On each side of an explosion-proof tracked robot, this part carries the sprocket shaft's bearings and closes the hull round the shaft.

Distances run outward along the shaft from the hull's side, in mm.
- Hull ring: recess 118 across from 3 to 18; face at 18 with six M8 threads on a 144 circle.
- In the recess, six screw heads, 13 across, stand up to 11 on a 100 circle, midway between those threads.
- Two 40 × 80 × 18 bearings at 8 to 26 and 60 to 78, with a spacer between their outer rings.
- Seal cover, 104 across, seated at 80: four M5 screws on a 92 circle, entering 8.
- Sprocket hub begins at 92; keep within 120 of the axis.
- Track pull 6.9 kN at 106; 10 bar inside.
- Flame joint with the ring: 12.5 long or more, 0.1 gap on diameter. Rain and mud outside.
- 120 a year.

Bearing alignment rules here, so the piece is turned from a 6061 billet, and both bearings and their spacer share one 80 mm bore cut in one chucking. A 72 mm shoulder stops the inner bearing.

The spigot is 117.9 across and 14 long. Less its 0.5 chamfer, 13.5 remains as flame path. The gearbox's screw heads would foul it, so six pockets, 15 across and 8.5 deep, take them with 1.5 to spare.

The flange is 162 across and 10 thick. Track pull gives 6.9 × 88 = 607 N m at its face, which is 2.8 kN on the worst of six M8 screws. Pressure adds 1.8 kN. Stainless M8 yields near 22 kN.

An O-ring groove under the flange lies outside the spigot and keeps water off the flame path. The barrel is 104 across, with 12 mm of wall for the cover's threads.

CAD program (build123d, mm):

```python
"""Drive housing."""

import math
from functools import cache
from build123d import *

def toward(start, length, angle):
    """The point that lies at a length and an angle from another."""
    return (start[0] + length * math.cos(math.radians(angle)), start[1] + length * math.sin(math.radians(angle)))


def ring(circle, count, first=0):
    return [toward((0, 0), circle / 2, first + 360 * k / count) for k in range(count)]


PITCH = {3: 0.5, 4: 0.7, 5: 0.8, 6: 1, 8: 1.25, 10: 1.5, 12: 1.75}
CLEAR = {3: 3.4, 4: 4.5, 5: 5.5, 6: 6.6, 8: 9, 10: 11, 12: 13.5}
EDGE = 0.5  # lead-in chamfer
SLIP = 0.05  # play of a pilot
B6208 = (40, 80, 18)
CORD_WIDE = 4.2
CORD_DEEP = 2.3
GEAR_BOLTS = ring(100, 6)
DRIVE_RING, DRIVE_BOLTS = (162, 118, 18), ring(144, 6, 30)  # outside, recess, thickness
RING_FLOOR = 3
RING_SEAL = 122
HOUSING_D = 104
HOUSING_L = 80
HOUSING_FLANGE = (DRIVE_RING[0], DRIVE_RING[2] + 10)
COVER_PCD = 92
HOUSING_FOOT, HEAD_POCKET = RING_FLOOR + 1, (15, 8.5)
DRIVE_BEARINGS = (8, 60)
DRIVE_SHOULDER = 72


def steps(z, *rows):
    """Corner points (diameter, z) of a stepped shaft or bore that begins at z; each row is a diameter and where it ends."""
    points = []
    for d, end in rows:
        points += [(d, z), (d, end)]
        z = end
    return points


def half_section(outside, bore=None, edge=EDGE):
    """The half section of a round piece, with its square outer corners chamfered."""
    bore = bore or [(0, outside[0][1]), (0, outside[-1][1])]
    plain = [Vector(d / 2, 0, z) for d, z in outside + bore[::-1]]
    plain = [p for p, q in zip(plain, plain[1:] + plain[:1]) if (p - q).length > 1e-6]
    points = []
    for a, p, b in zip(plain[-1:] + plain, plain, plain[1:] + plain[:1]):
        u, v = (p - a).normalized(), (b - p).normalized()
        broken = edge and p.X > 0 and u.X * v.Z - u.Z * v.X > 0.99 and min((p - a).length, (b - p).length) > 1.9 * edge
        points += [p - u * edge, p + v * edge] if broken else [p]
    return Face(Wire.make_polygon(points))


def bore(*rows, lead=0):
    """A stepped hole down from each current location; each row is a diameter and its depth."""
    points = steps(0, *((d, -depth) for d, depth in rows))
    if lead:
        points[:1] = [(rows[0][0] + 2 * lead, 0), (rows[0][0], -lead)]
    add(Solid.revolve(half_section(points[::-1], edge=0), 360, Axis.Z), mode=Mode.SUBTRACT)


def tapped(d, depth, pitch=None):
    """A blind thread, with its core hole two and a half pitches deeper."""
    pitch = pitch or PITCH[d]
    bore((d, depth), (round(d - pitch + 0.001, 1), depth + 2.5 * pitch))


def at(points, z=0):
    return Locations(*[(*p, z) for p in points])


def under(points, z=0):
    """Places on an underside, for holes that run upward."""
    return Locations(*[Location((*p, z), (180, 0, 0)) for p in points])


@cache
def make_drive_housing():
    """Its spigot shuts the drive ring over the gearbox's screws, whose heads stand in its pockets. An O-ring under its flange keeps the weather out."""
    outside = steps(HOUSING_FOOT, (DRIVE_RING[1] - 2 * SLIP, DRIVE_RING[2]), HOUSING_FLANGE, (HOUSING_D, HOUSING_L))
    with BuildPart() as housing:
        revolve(half_section(outside, steps(HOUSING_FOOT, (DRIVE_SHOULDER, DRIVE_BEARINGS[0]), (B6208[1], HOUSING_L))), Axis.Z)
        with BuildSketch(Plane.XY.offset(DRIVE_RING[2])):
            Circle(RING_SEAL / 2 + CORD_WIDE)
            Circle(RING_SEAL / 2, mode=Mode.SUBTRACT)
        extrude(amount=CORD_DEEP, mode=Mode.SUBTRACT)
        with at(DRIVE_BOLTS, HOUSING_FLANGE[1]):
            bore((CLEAR[8], HOUSING_FLANGE[1] - DRIVE_RING[2]))
        with under(GEAR_BOLTS, HOUSING_FOOT):
            bore(HEAD_POCKET)
        with at(ring(COVER_PCD, 4), HOUSING_L):
            tapped(5, 10)
    return housing.part


result = make_drive_housing()
```
